The forearm of a robot hangs its elbow axle down into the upper arm, and belt shafts pass through the axle's middle. Datum is the forearm's underside; distances run downwards.

The forearm has a 50 mm bore through its floor, which is 3.5 mm thick there and 10 mm thick further out, where it can be screwed through from above. Belts run over that floor along +x, within 26 mm of the centre line. Two angular contact bearings, 50 x 72 x 12, lie at 8 to 20 and 24 to 36 mm. An M50 x 1.5 locknut, 11 mm high, sets them from below. A seal for a 75 mm shaft runs from 0.5 to 7.5 mm.

Inside, a 30 mm tube turns in two 30 x 42 x 7 bearings, with outer faces 47 mm below and 3 mm above the datum. Loads: 282 Nm of bending, and 7.3 kN sideways in an overrun. 300 a year.

The belt tube makes this a hollow axle with bearings inside and out, so walls are thin and the steel is 42CrMo4, turned from tempered tube. The bore is 38 mm, opened to 42 mm for 7 mm at each end. Beside the upper bearing the section is 50 over 38 mm: 282 Nm / 8.2 cm³ = 34 MPa. The thinnest wall, about 3 mm, lies under the M50 thread, beyond both bearings.

A 7 mm flange bolts to the forearm. Its 75 mm rim is also the seal's running face. A 3 mm spigot centres it in the forearm's bore, and a 56 mm shoulder below it meets only the upper bearing's inner ring.

The flange has six M5 threads on a 66 mm circle, tapped in a jig. An even eight would put two under the belts, so those are left out; the nearest screws on the belts' side sit 30 mm from the centre line.

CAD program (CadQuery, mm):

```python
"""Elbow axle. z runs up from its lower end; the forearm's underside, the brief's datum, lies at z = 47."""

import cadquery as cq

EDGE = 0.5  # lead-in chamfer; all other edges are broken by hand and drawn sharp
STEP_EDGE = 0.3  # chamfer on the low steps
SEAT = 0.01  # a bearing's seats, k5 and M6, are so much tighter than its nominal sizes
PILOT = 0.03
BEARINGS = {"71910": (50, 72, 12), "6806": (30, 42, 7)}  # ISO 15

AXLE_CIRCLE, AXLE_PILOT = 66, 50

# radii
thread = 50 / 2
relief = 47.7 / 2
shaft_seat = (BEARINGS["71910"][0] + SEAT) / 2
shoulder = 56 / 2
flange = 75 / 2
pilot = (AXLE_PILOT - PILOT) / 2
bore_seat = (BEARINGS["6806"][1] - SEAT) / 2
bore = 38 / 2

outside = [
    (thread - EDGE, 0), (thread, EDGE),
    (thread, 10 - STEP_EDGE), (thread - STEP_EDGE, 10),
    (relief, 10), (relief, 12.5),
    (shaft_seat - STEP_EDGE, 12.5), (shaft_seat, 12.5 + STEP_EDGE),
    (shaft_seat, 39),
    (shoulder - STEP_EDGE, 39), (shoulder, 39 + STEP_EDGE),
    (shoulder, 40),
    (flange - EDGE, 40), (flange, 40 + EDGE),
    (flange, 47 - EDGE), (flange - EDGE, 47),
    (pilot, 47),
    (pilot, 50 - EDGE), (pilot - EDGE, 50),
]
inside = [
    (bore_seat + EDGE, 0), (bore_seat, EDGE),
    (bore_seat, 7),
    (bore + EDGE, 7), (bore, 7 + EDGE),
    (bore, 43 - EDGE), (bore + EDGE, 43),
    (bore_seat, 43),
    (bore_seat, 50 - EDGE), (bore_seat + EDGE, 50),
]

axle = (
    cq.Workplane("XZ")
    .polyline(outside + inside[::-1])
    .close()
    .revolve(360, (0, 0), (0, 1))
)

# tapped holes through the flange; none under the belts
axle_holes = (
    cq.Workplane("XY", origin=(0, 0, 47))
    .polarArray(AXLE_CIRCLE / 2, 67.5, 225, 6)
    .circle(5 / 2)
    .extrude(-7)
)

result = axle.cut(axle_holes)
```
